On the left flank of an underwater camera, as seen when facing its lens, a side housing must keep a video encoder dry and let its cable out to the rear. The encoder board is 28 × 16 × 3 mm and gives off 1 W. Measured back from and up from the camera's tilt axis, the flank is flat from −22 to 27 mm and from 42 to 86 mm, less a bevel of 10 × 6 mm at the upper front corner. It has M3 threads at −17.5 back (47, 60 and 73 up) and at 22.5 back (47 and 81 up), and a 14 mm wire hole at 2 back, 62 up. A 1 mm rubber gasket lies between. The 8 mm cable leaves through an M16 × 1.5 gland with 8 mm of thread. The water is gritty and the crawler gets knocked; 12 a year.

An aluminium wall draws the encoder's heat into the water, so the board is glued flat to the front wall of the room. I mill the pod from 6061-T6, from four sides: both ends, the front and the rear.

The room is 24 × 28 mm and 41 deep, open only toward the camera and through the gland, so the gasket is the one large joint. The rear wall is 8 mm, to match the gland's thread.

The pod is 49 mm long, which leaves the gland space 26 mm out from the joint. In front, a 3 mm flange reaches past the body and takes three short screws. Behind there is no room for a flange, so two M3 × 25 screws go down counterbores 30 deep, in the corners outside the room, and grip 19 mm. All five holes stay on the wet side of the gasket's inner edge. The outer corners are rounded to 5 mm. The front has a recess 4 mm deep, and 4 mm of wall remains.

The part in OpenSCAD (millimetres):

```openscad
// Left pod.

$fn = 96;
eps = 0.01;

CLEAR = 3.4;        // M3
COUNTERBORE = 6;    // M3
CAMERA_TOP = 86;
CAMERA_BACK = 27;
POD_UNDER = 42;
POD_L = 49;
POD_FRONT = -13;
POD_FLANGE_T = 3;
POD_FLANGE_FRONT = -22;
POD_BROW = 71;
POD_FRONT_SCREWS = [for (z = [47, 60, 73]) [-17.5, z]];
POD_REAR_SCREWS = [for (z = [47, 81]) [22.5, z]];
POD_ROOM = [24, 28];
POD_ROOM_AT = [7, 64];
POD_END = 8;
POD_PANEL = [17, 45];
POD_GRIP = 19;
PANEL_DEPTH = 4;
POD_CORNER = 5;
LEFT_GLAND_X = -26;
LEFT_GLAND_D = 16;

// A polygon with rounded corners.
module outline(points, radius) {
    offset(r = radius) offset(delta = -radius) polygon(points);
}

module panel(x0, x1, y0, y1, radius) {
    outline([[x0, y0], [x1, y0], [x1, y1], [x0, y1]], radius);
}

// A YZ profile, extruded from x0 to x1.
module slab_x(x0, x1) {
    translate([x0, 0, 0]) rotate([90, 0, 90])
        linear_extrude(x1 - x0) children();
}

// An XZ profile, extruded from y0 to y1.
module slab_y(y0, y1) {
    translate([0, y1, 0]) rotate([90, 0, 0])
        linear_extrude(y1 - y0) children();
}

// Holes along X at [y, z] points, from x0 to x1.
module holes_x(points, d, x0, x1) {
    for (p = points)
        translate([x0, p[0], p[1]]) rotate([0, 90, 0])
            cylinder(d = d, h = x1 - x0);
}

module pod_flange() {
    outline([
        [POD_FLANGE_FRONT, POD_UNDER],
        [CAMERA_BACK, POD_UNDER],
        [CAMERA_BACK, CAMERA_TOP],
        [POD_FRONT + 4, CAMERA_TOP],
        [POD_FLANGE_FRONT, POD_BROW + 8]
    ], 2);
}

module pod_room() {
    translate(POD_ROOM_AT)
        panel(-POD_ROOM[0] / 2, POD_ROOM[0] / 2, -POD_ROOM[1] / 2, POD_ROOM[1] / 2, 5.5);
}

module pod_panel() {
    panel(-POD_PANEL[1], -POD_PANEL[0], POD_UNDER + 4, POD_BROW - 2, 3);
}

module pod_side() {
    outline([
        [POD_FRONT, POD_UNDER],
        [CAMERA_BACK, POD_UNDER],
        [CAMERA_BACK, CAMERA_TOP],
        [POD_FRONT + 7, CAMERA_TOP],
        [POD_FRONT, POD_BROW]
    ], 2);
}

// A side pod, from its flange outward.
module pod() {
    difference() {
        intersection() {
            union() {
                slab_x(-POD_FLANGE_T, 0) pod_flange();
                slab_x(-POD_L, 0) pod_side();
            }
            // Only the outer end is rounded: the other corners lie beyond the flange.
            slab_y(POD_FLANGE_FRONT - 1, CAMERA_BACK + 1)
                panel(-POD_L, POD_CORNER + 1, POD_UNDER, CAMERA_TOP, POD_CORNER);
        }
        slab_x(-POD_L + POD_END, eps) pod_room();
        slab_y(POD_FRONT - eps, POD_FRONT + PANEL_DEPTH) pod_panel();
        holes_x(POD_FRONT_SCREWS, CLEAR, -POD_FLANGE_T - eps, eps);
        holes_x(POD_REAR_SCREWS, CLEAR, -POD_L - eps, eps);
        holes_x(POD_REAR_SCREWS, COUNTERBORE, -POD_L - eps, -POD_GRIP);
    }
}

module left_pod() {
    gland_depth = CAMERA_BACK - POD_ROOM_AT[0] - POD_ROOM[0] / 2 + 1;
    difference() {
        pod();
        translate([LEFT_GLAND_X, CAMERA_BACK + eps, POD_ROOM_AT[1]]) rotate([90, 0, 0])
            cylinder(d = LEFT_GLAND_D, h = gland_depth + eps);
    }
}

left_pod();
```
